Behind a radio's translucent scale a lamp throws the shadow of a pointer, which this part provides. It slides up and down an upright 4 mm rod over 126 mm, drawn by a 1 mm braided cord.

Seen from the front, measured from the rod's axis:

- Cord: 10 mm to the left, 16 mm behind, running upright.
- Between them, a steel plate 1.2 mm thick with its front face 8 mm behind the rod. It has an upright slot 1.2 mm wide, 10.6 mm to the left, that opens into an 8 mm hole at its foot for assembly.
- Scale: rear face 16 mm in front. Its two columns of dots are 43 and 53 mm to the left, and the closest dots are 2.9 mm apart.
- Lamp filament: 42 mm to the left, 27 mm behind.

It must not jam, rattle over the dots or slip on the cord. It has to let go of the cord for restringing. 3,000 a year.

The cord pulls well off the rod's axis, √(10² + 16²) = 19 mm, so a short slider would cock and jam. I make a U-shaped saddle with two arms 38 mm apart, each with a 4.3 mm hole. At a friction of 0.2 the jamming ratio is 2 × 0.2 × 19 / 38 = 0.2, far below 1.

The play lets the blade's tip, 66 mm out, move about 0.5 mm each way. That is under a fifth of the 2.9 mm between the closest dots. The blade is 2 mm high and passes both columns, 13 mm in front of the rod, so it clears the scale by nearly 3 mm and throws a sharp shadow.

A tail, 6 mm high, runs back through the slot with 0.4 mm free each side. Its end curls to 0.8 mm inside and so pinches the 1 mm cord; the curl is open, so the cord can be taken out. The grip needs a trial.

All this is one piece of 0.4 mm brass, laser-cut flat and then formed.

The model, in FreeCAD:

```python
"""Pointer."""

import math

import FreeCAD as App
import Part
from FreeCAD import Vector

GANG_X = 120
CORD_Y = 46
DRUM_R = 40
CORD_X = GANG_X + DRUM_R
ROD_X = 170
ROD_Y = 30
ROD_D = 4
POINTER_T, BLADE_X, BLADE_Y, TAIL_Z, CURL_D = 0.4, 104, 17, 25, 0.8
WEB_X = CORD_X - (CURL_D + POINTER_T) / 2

web, blade, cord, t = WEB_X - ROD_X, BLADE_Y - ROD_Y, CORD_Y - ROD_Y, POINTER_T
left, right = web - t / 2, web + t / 2


def fillet_at(shape, radius, points):
    """The shape with the edges centred on the points rounded."""
    edges = [
        e for e in shape.Edges
        if any(e.CenterOfMass.distanceToPoint(p) < 1e-4 for p in points)
    ]
    return shape.makeFillet(radius, edges)


def block(x, z0, z1, radius):
    """A block from x to the open side of the bracket, rounded along its two edges at x."""
    box = Part.makeBox(5 - x, 10, z1 - z0, Vector(x, -5, z0))
    return fillet_at(box, radius, [Vector(x, 0, z0), Vector(x, 0, z1)])


bracket = block(left, -6 - t / 2, TAIL_Z + 7 + t / 2, 2 * t).cut(
    block(right, -6 + t / 2, TAIL_Z + 7 - t / 2, t)
)

tip = BLADE_X - ROD_X
profile = Part.makePolygon([
    Vector(left, 0, -1),
    Vector(right, 0, -1),
    Vector(right, blade - t / 2, -1),
    Vector(tip, blade - t / 2, -1),
    Vector(tip, blade + t / 2, -1),
    Vector(left, blade + t / 2, -1),
    Vector(left, 0, -1),
])
arm = Part.Face(profile).extrude(Vector(0, 0, 2))
arm = fillet_at(arm, 2 * t, [Vector(right, blade - t / 2, 0)])
arm = fillet_at(arm, t, [Vector(left, blade + t / 2, 0)])

curl_z = TAIL_Z - 3


def on_curl(radius, angle):
    a = math.radians(angle)
    return Vector(
        web + (CURL_D + t) / 2 + radius * math.cos(a), cord + radius * math.sin(a), curl_z
    )


# the curl pinches the cord
left_foot, left_top = Vector(left, 0, curl_z), Vector(left, cord, curl_z)
right_foot, right_top = Vector(right, 0, curl_z), Vector(right, cord, curl_z)
outer_end, inner_end = on_curl(CURL_D / 2 + t, -60), on_curl(CURL_D / 2, -60)
outline = [
    Part.LineSegment(left_foot, left_top),
    Part.Arc(left_top, on_curl(CURL_D / 2 + t, 60), outer_end),
    Part.LineSegment(outer_end, inner_end),
    Part.Arc(inner_end, on_curl(CURL_D / 2, 60), right_top),
    Part.LineSegment(right_top, right_foot),
    Part.LineSegment(right_foot, left_foot),
]
curl = Part.Face(Part.Wire([g.toShape() for g in outline])).extrude(Vector(0, 0, 6))

rod = Part.makeCylinder(ROD_D / 2 + 0.15, 4 * TAIL_Z, Vector(0, 0, -2 * TAIL_Z))

result = bracket.fuse(arm).fuse(curl).cut(rod).removeSplitter()
Part.show(result)
```
